- Function: turn air pressure into a push on the jaw of a small gripper. A spring returns it.
- Datum: its inner face, which rests on a land with an 8 mm hole.
- Runs in an anodised aluminium bore of 12 mm H8 that ends 12.4 mm from the land. Stroke 5.5 mm.
- The jaw's aluminium crown, radius 10 mm and 7.25 mm wide, bears on the outer face, 9 mm from the datum. The line of contact wanders from 2.8 mm on one side of the axis to 0.8 mm on the other.
- Carries a pneumatic lip seal 9 × 12 × 2.1 mm, and a 6 × 3 mm magnet for a switch outside the bore.
- 68 N at 6 bar, 90 N at 8 bar; eight million strokes, greased, up to 70 °C.
- Needed: 2,000 a year.

An off-centre push in an aluminium bore calls for a piston that slides on its own skirt. Acetal does that without guide rings, and it takes the crown's line contact at about 29 MPa. I turn it from rod; at this number a mould is not worth its cost for so thick a piece.

The diameter is 11.85 mm. From 20 to 70 °C the acetal outgrows the bore by about 0.05 mm, well inside the 0.15 mm of clearance. The seal's groove, 9 mm in diameter and 2.5 mm wide, starts 1.5 mm from the inner face. This keeps the seal deep in the bore, and at full stroke 6.6 mm of piston is still guided.

The magnet is pressed cold into a 5.92 mm seat from the inner end and lies 1.5 mm below the face. The seat is blind, so no air can pass the seal through it, and the outer end stays a plain, solid face for the crown.

The model, in build123d:

```python
"""Piston."""

import math
from build123d import *

LEAD_IN = 30  # degrees to the axis, slope of the magnet seat's lead-in
BORE_D = 12  # H8 before anodising
PISTON_D = BORE_D - 0.15  # slides in the bore, and is still free at 80 degrees C
PISTON_L = 9
PISTON_CHAMFER = 0.3
FLANGE_T = 1.5  # between the inner face and the seal's groove
GROOVE_D = 9  # for a pneumatic lip seal 9 x 12 x 2.1
GROOVE_W = 2.5
MAGNET_L = 3
MAGNET_SUNK = 1.5  # under the inner face
MAGNET_SEAT_D = 5.92  # a cold press fit; blind, so no air passes the seal
MAGNET_LEAD = 0.5  # length of the seat's lead-in
MAGNET_MOUTH_D = MAGNET_SEAT_D + 2 * MAGNET_LEAD * math.tan(math.radians(LEAD_IN))
ON_BASE = (Align.CENTER, Align.CENTER, Align.MIN)

with BuildPart() as piston:
    Cylinder(PISTON_D / 2, PISTON_L, align=ON_BASE)
    chamfer(piston.edges().filter_by(GeomType.CIRCLE), PISTON_CHAMFER)
    # seal groove
    with BuildSketch(Plane.XY.offset(FLANGE_T)):
        Circle(BORE_D)
        Circle(GROOVE_D / 2, mode=Mode.SUBTRACT)
    extrude(amount=GROOVE_W, mode=Mode.SUBTRACT)
    # magnet seat with its lead-in
    Cylinder(MAGNET_SEAT_D / 2, MAGNET_SUNK + MAGNET_L, align=ON_BASE, mode=Mode.SUBTRACT)
    Cone(MAGNET_MOUTH_D / 2, MAGNET_SEAT_D / 2, MAGNET_LEAD, align=ON_BASE, mode=Mode.SUBTRACT)

result = piston.part
```
